When a miniature ball carriage is off its rail, one open row of balls on each side could fall out. Design the piece that holds a row in. Widths are from the mid-plane, heights from the bed, lengths from the carriage's middle.

The balls are 1.588 mm, centred at 4.75 across and 4.2 up. The carriage's groove ends in lips at 4.7 across, 0.81 above and below the row's centre.

On the rail, this piece must touch neither the balls nor the rail's slot, which is 0.6 high, centred at 4.2, with its floor at 3.35 across.

From ±16.55 along outward, plastic scoops back it, but only on the side of the balls. It is held at two end caps with outer faces at ±18.85. There it may sink up to 0.5 mm into the face, within 3.4 to 5.7 across and up to 6.2 high. It must go on without screws. Greasy, humid. Volume: 100,000 a year.

Between the slot's floor and the balls there is 0.6 mm. A round wire of 0.4 mm, centred 3.65 mm from the middle, leaves 0.1 mm on each side and also above and below.

It narrows the gap to each lip of the groove to 1.12 mm, so a 1.588 mm ball stays in. To let one out, the wire must give by about 0.47 mm. The ball pushes it off the scoops, so only its hooked ends hold it, with 35.5 mm of straight wire between their bends. With those ends held stiffly, that takes 192 × 190,000 × 0.00126 × 0.47 / 35.5³ = 0.48 N at mid-span. A 0.3 mm wire would hold with less than a third of that. A hard drop may still free a ball.

Stainless 301 spring wire springs over the caps and back, and does not rust. A wire former makes it in one pass. Each end bends outward over the cap and then up into a toe with 1 mm of straight wire, which hooks it there. The bends have an inner radius of 0.6 mm, 1.5 wire diameters, to avoid cracks.

CAD program (FreeCAD, mm):

```python
"""Retainer wire. It runs along Z; its legs point to +X and its toes to +Y.

The origin is the middle of the straight span: 3.65 from the mid-plane, 4.2 above the bed.
"""

import math

import FreeCAD as App
import Part
from FreeCAD import Vector

BODY_L = 29.9
PLATE_T = 0.8
CAP_T = 3.1
WIRE_D, BEND_R, LEG, TOE = 0.4, 0.8, 0.2, 1
WIRE_SUNK = 0.5
HOOK_Z = CAP_T - WIRE_SUNK + WIRE_D / 2  # in the cap
TURN_AT = BODY_L / 2 + PLATE_T  # from the carriage's middle
BEND_MID = BEND_R * math.sqrt(0.5)


def hook():
    """The middle line of the wire's leg and toe, seen along the rail from the span."""
    bend_x = BEND_R + LEG
    toe_x = bend_x + BEND_R
    leg = Part.LineSegment(Vector(BEND_R, 0, 0), Vector(bend_x, 0, 0))
    bend = Part.Arc(
        Vector(bend_x, 0, 0),
        Vector(bend_x + BEND_MID, BEND_R - BEND_MID, 0),
        Vector(toe_x, BEND_R, 0),
    )
    toe = Part.LineSegment(Vector(toe_x, BEND_R, 0), Vector(toe_x, BEND_R + TOE, 0))
    return Part.Wire([leg.toShape(), bend.toShape(), toe.toShape()])


end = TURN_AT + HOOK_Z
span = Part.LineSegment(Vector(0, 0, 0), Vector(0, 0, end - BEND_R))
turn = Part.Arc(
    Vector(0, 0, end - BEND_R),
    Vector(BEND_R - BEND_MID, 0, end - BEND_R + BEND_MID),
    Vector(BEND_R, 0, end),
)
path = Part.Wire(
    [span.toShape(), turn.toShape()] + hook().translated(Vector(0, 0, end)).Edges
)
profile = Part.Wire([Part.makeCircle(WIRE_D / 2)])
half = path.makePipeShell([profile], True, False)
wire = half.fuse(half.mirror(Vector(0, 0, 0), Vector(0, 0, 1)))

result = wire
Part.show(result)
```
